The blower of a robot vacuum has to breathe out through the vents in the side shell, not into the body. Design the duct between them.

Datum: floor under the robot's centre, x to its left, y rearward, z up, mm.
- Blower outlet: a rectangular snout pointing along +x and ending at x 132. Outside it measures y 65 to 83 and z 45.5 to 66.5; the last 6 are free to grip.
- Shell: inner face a drum of radius 170.5 at z 23, leaning in 0.6° upward. The vents to be served lie between y 54 and 88, z 30 and 66.
- Neighbours: a wall up to y 52.5, the floor at z 27, the deck at z 73.

The shell goes on from above, after blower and duct, so the joint to it must seal without being fastened. A 5 mm foam sheet will be fitted behind the vents. Air is warm and filtered, pressure is low, and the blower hums: don't pass that on. 100,000 a year.

A rigid duct would need a seal at each end and would carry the hum to the shell. A soft one is its own seal, so this is EPDM, 1.5 thick, which stands warm air for years.

The cuff is 0.6 smaller than the snout on each side, to grip its last 6 by stretch. With 0.2 it would be 0.4 across, and a rubber moulding may vary by 0.5, so the cuff could come out loose and leak into the body. Of the 1.2 across, at least 0.7 is left as stretch, over 3%, and no clamp is needed.

From x 133 to 144 the duct widens from the cuff's 16.8 × 19.8 to 33.2 × 36.5 inside, then runs straight to the shell. The passage grows about 3.6 times, but its sides open by up to 56°, too steeply for the air to follow: it crosses as a jet, and it is left to the foam to spread it over the vents.

The open rim is curved like the shell and stands 1 proud, to be pressed when the shell goes on. A rubber moulding of this size may vary by 0.5, and the shell's radius by about 0.3 more: a rim only 0.3 proud could stand off by 0.5 and leak into the body, but of 1 at least 0.2 is left to press. At most the rim stands 1.8 proud, so the upper edges of its top and bottom walls are bevelled, 1 down and 2 back, and the shell's lower edge slides over them; the soft flare yields to the rest. Its side keeps 0.4 from the wall at y 52.5.

It is pressed round a core that enters by the wide mouth; the passage never widens toward the cuff, so the core draws out.

The part in build123d (millimetres):

```python
"""Exhaust duct. A soft duct: its cuff is stretched on the blower's snout, and its rim lies on the shell round the vents."""

import math
from build123d import *

SHELL = 2.5
DRAFT = 0.6
SKIRT = 23
DECK_TOP = 76
BODY_R = 173
SHOULDER_R = 9
FAN_AT = (96, 95)
FAN_R = 30
FAN_Z = 45.5
FAN_H = 21
SNOUT_L = 36
SNOUT_W = 18
EXHAUST_Y0 = 54.2
EXHAUST_Y1 = 87.8
EXHAUST_LOW = 29.6
EXHAUST_T = 1.5
CUFF_GRIP = 0.6  # the cuff is this much smaller than the snout on each side
RIM_PROUD = 1  # of the shell's inner face


def rect(x0, x1, y0, y1, r=0):
    with BuildSketch() as s:
        with Locations(((x0 + x1) / 2, (y0 + y1) / 2)):
            if r:
                RectangleRounded(abs(x1 - x0), abs(y1 - y0), r)
            else:
                Rectangle(abs(x1 - x0), abs(y1 - y0))
    return s.sketch


def poly(points):
    """A polygon; a third number rounds that corner."""
    with BuildSketch() as s:
        Polygon(*[p[:2] for p in points], align=None)
        for p in points:
            if len(p) > 2 and p[2]:
                fillet(s.vertices().sort_by_distance((p[0], p[1], 0))[0], p[2])
    return s.sketch


def turned(profile, x=0, y=0, plane=Plane.XY):
    """A profile of (radius, height) revolved about the plane's normal at x, y."""
    with BuildPart() as p:
        revolve(Plane.XZ * poly(profile), Axis.Z)
    return plane.location * Pos(x, y) * p.part.solid()


def slope(height, lean=DRAFT):
    return abs(height) * math.tan(math.radians(lean))


def cut(*tools):
    add([s for t in tools for s in t.solids()], mode=Mode.SUBTRACT)


def keep(shape):
    add(shape, mode=Mode.INTERSECT)


ACROSS = Plane.YZ  # sketch in (y, z), heights along +x


def flank(inset=0, radius=BODY_R, low=SKIRT, top=DECK_TOP, shoulder=SHOULDER_R, y=0, lean=DRAFT):
    """The drum of the body with its rounded shoulder, or the room inside it."""
    r = radius - inset
    return turned([(0, low), (r - math.copysign(slope(low - SKIRT, lean), low - SKIRT), low), (r - slope(top - inset - SKIRT, lean), top - inset, shoulder - inset), (0, top - inset)], 0, y)


def exhaust_room(grow=0):
    """It flares from the blower's snout to the vents."""
    x, front, top = FAN_AT[0] + SNOUT_L, FAN_AT[1] - FAN_R, FAN_Z + FAN_H
    cuff = grow + 0.2 - CUFF_GRIP  # the passage has a grow of -0.2
    snout = rect(front - cuff, front + SNOUT_W + cuff, FAN_Z - cuff, top + cuff)
    wide = rect(EXHAUST_Y0 - grow, EXHAUST_Y1 + grow, EXHAUST_LOW - grow, top + grow)
    with BuildPart() as p:
        loft([ACROSS.offset(at) * section for at, section in ((x - 6, snout), (x + 1 - grow / 2, snout), (x + 12 - grow / 2, wide), (BODY_R, wide))], ruled=True)
    return p.part


def bevel(z, y0, y1):
    """What is cut off the rim at a wall's upper face, 1 down and 2 back, so that the shell slides over it."""
    r = BODY_R - SHELL + RIM_PROUD - slope(z - SKIRT)
    with BuildPart() as p:
        add(turned([(r - 4, z + 1), (r + 2, z - 2), (r + 2, z + 1)]))
        extrude(ACROSS * rect(y0, y1, z - 3, z + 2), amount=200, dir=(1, 0, 0), mode=Mode.INTERSECT)
    return p.part


with BuildPart() as p:
    add(exhaust_room(EXHAUST_T - 0.2))
    cut(exhaust_room(-0.2))
    keep(flank(SHELL - RIM_PROUD))
    # The lower bevel ends at the side walls, which stay whole to seal
    cut(bevel(FAN_Z + FAN_H + EXHAUST_T - 0.2, EXHAUST_Y0 - 5, EXHAUST_Y1 + 5), bevel(EXHAUST_LOW + 0.2, EXHAUST_Y0 + 0.2, EXHAUST_Y1 - 0.2))

result = p.part
```
